- Keeps a turning sieve from lifting off its fixed post, and must never clamp it.
- Heights are from the channel floor, on the post's axis.
- Post end: a 7 mm neck with two flats 5.5 mm apart, facing along the channel and starting at 58 mm. The end is flat, at 63.3 mm. The cap is fixed here for good.
- Sieve sleeve: top at 61 mm, 16 mm outside, with an 11.5 mm bore. Inside lies a land with a 7.7 mm bore and its top at 58 mm. The sleeve can shift 0.35 mm sideways.
- The sieve may lift by 1.5 mm at most.
- A finger may push the cap sideways with 50 N, briefly.
- Parts are printed to 0.25 mm. The visible top should show the straight tracks of laser writing.
- Wet with a water-based liquid; 20 needed a year.

The sieve's lift has to stay under 1.5 mm without any setting by hand. The socket's floor therefore seats on the post's end, 1.5 mm above the plate's underside, and this sets a nominal end play of 0.8 mm. With 0.25 mm printing the play cannot be chosen much smaller.

A round hub of 10.2 mm hangs 3 mm below the plate and reaches 2.2 mm into the sleeve. It is wider than the land's 7.7 mm bore, so it holds the sieve, and it clears the 11.5 mm bore by 0.65 mm all round, more than the sleeve's 0.35 mm shift. It also makes the socket 4.5 mm deep, which gives the glue a length to resist a sideways push. The socket has 0.5 mm of room for glue, and flats that match the post's.

The plate is 13.5 × 8.5 × 3.2 mm, with a small pip and five tracks on top, 0.06 mm deep, which a print must prove. The cap is printed in resin top down, so that hub and socket need no supports; those under the top may mar the tracks.

The part in CadQuery (millimetres):

```python
"""Cap, the way up that it sits on the post. Z = 0 is the plate's underside, 61.8 mm above the channel floor; Y runs along the channel."""

import math

import cadquery as cq

WING_H = 57
RIPPLE = 0.03  # half the depth of the writing tracks on sleeve, foot and cap
LAND_Z, LAND_H = 50, 4  # the rotor hangs by this land on the post's shoulder
LEAD_IN = 0.4
NECK_D = 7
NECK_FLATS = 5.5
GLUE_PLAY = 0.5
CAP_L, CAP_W, CAP_T = 13.5, 8.5, 3.2
CAP_CORNER_R, CAP_EDGE_R = 0.9, 0.7
CAP_TRACKS = 5  # pitch of the writing tracks: this many would fill its top
PIP_D, PIP_H = 2.2, 0.3  # in the middle of its top
HUB_D, HUB_RISE = 10.2, 2.9  # it bulges past the cap's long sides
HUB_DROP = WING_H - LAND_Z - LAND_H
POST_IN_CAP = 1.5


def ripples(sketch, start, end, ridges, height):
    """A row of tangent arcs from start to end, which begins and ends with a ridge on its left."""
    start, end, arcs = cq.Vector(start), cq.Vector(end), 2 * ridges - 1
    step = (end - start) * (1 / arcs)
    left = cq.Vector(-step.y, step.x, 0).normalized() * height
    sketch = sketch.moveTo(start.x, start.y)
    for k in range(arcs):
        middle = start + step * (k + 0.5) + left * (-1 if k % 2 else 1)
        stop = start + step * (k + 1)
        sketch = sketch.threePointArc((middle.x, middle.y), (stop.x, stop.y))
    return sketch


cap = (
    cq.Workplane("XY")
    .rect(CAP_L, CAP_W)
    .extrude(CAP_T)
    .edges("|Z")
    .fillet(CAP_CORNER_R)
    .faces("|Z")
    .edges()
    .fillet(CAP_EDGE_R)
)

# Writing tracks along the top, with the rearmost place left plain, and the pip in its middle
front, rear = CAP_CORNER_R - CAP_W / 2, CAP_W / 2 - CAP_CORNER_R
first = rear - 2 * (rear - front) / (2 * CAP_TRACKS - 1)
tracks = (
    ripples(cq.Workplane("YZ"), (first, CAP_T), (front, CAP_T), CAP_TRACKS - 1, 2 * RIPPLE)
    .lineTo(-CAP_W / 2, 2 * CAP_T)
    .lineTo(CAP_W / 2, 2 * CAP_T)
    .close()
    .extrude(CAP_L / 2, both=True)
)
cap = cap.cut(tracks)

crown, skirt = (0, CAP_T + PIP_H), (PIP_D / 2, CAP_T - PIP_H / 2)
pip_rise = crown[1] - skirt[1]
pip_r = (skirt[0] ** 2 + pip_rise**2) / (2 * pip_rise)
half_angle = math.asin(skirt[0] / pip_r) / 2
pip = (
    cq.Workplane("XZ")
    .moveTo(0, skirt[1])
    .lineTo(*skirt)
    .threePointArc(
        (pip_r * math.sin(half_angle), crown[1] - pip_r * (1 - math.cos(half_angle))),
        crown,
    )
    .close()
    .revolve(360, (0, 0, 0), (0, 1, 0))
)
cap = cap.union(pip)

# Hub, clear of the sleeve's mouth
hub = (
    cq.Workplane("XY", origin=(0, 0, -HUB_DROP))
    .circle(HUB_D / 2)
    .extrude(HUB_DROP + HUB_RISE)
    .faces("<Z")
    .edges()
    .chamfer(LEAD_IN)
    .faces(">Z")
    .edges()
    .fillet(CAP_EDGE_R)
)
cap = cap.union(hub)

# Socket: its floor seats on the post's end and sets the rotor's end play
socket_plane = cq.Workplane("XY", origin=(0, 0, -HUB_DROP))
socket = (
    socket_plane.circle((NECK_D + GLUE_PLAY) / 2)
    .extrude(HUB_DROP + POST_IN_CAP)
    .intersect(
        cq.Workplane("XY", origin=(0, 0, -HUB_DROP))
        .rect(HUB_D, NECK_FLATS + GLUE_PLAY)
        .extrude(HUB_DROP + POST_IN_CAP)
    )
)
cap = cap.cut(socket)
mouth = cap.faces("<Z").val().innerWires()[0]
cap = cap.newObject(mouth.Edges()).chamfer(LEAD_IN)

result = cap
```
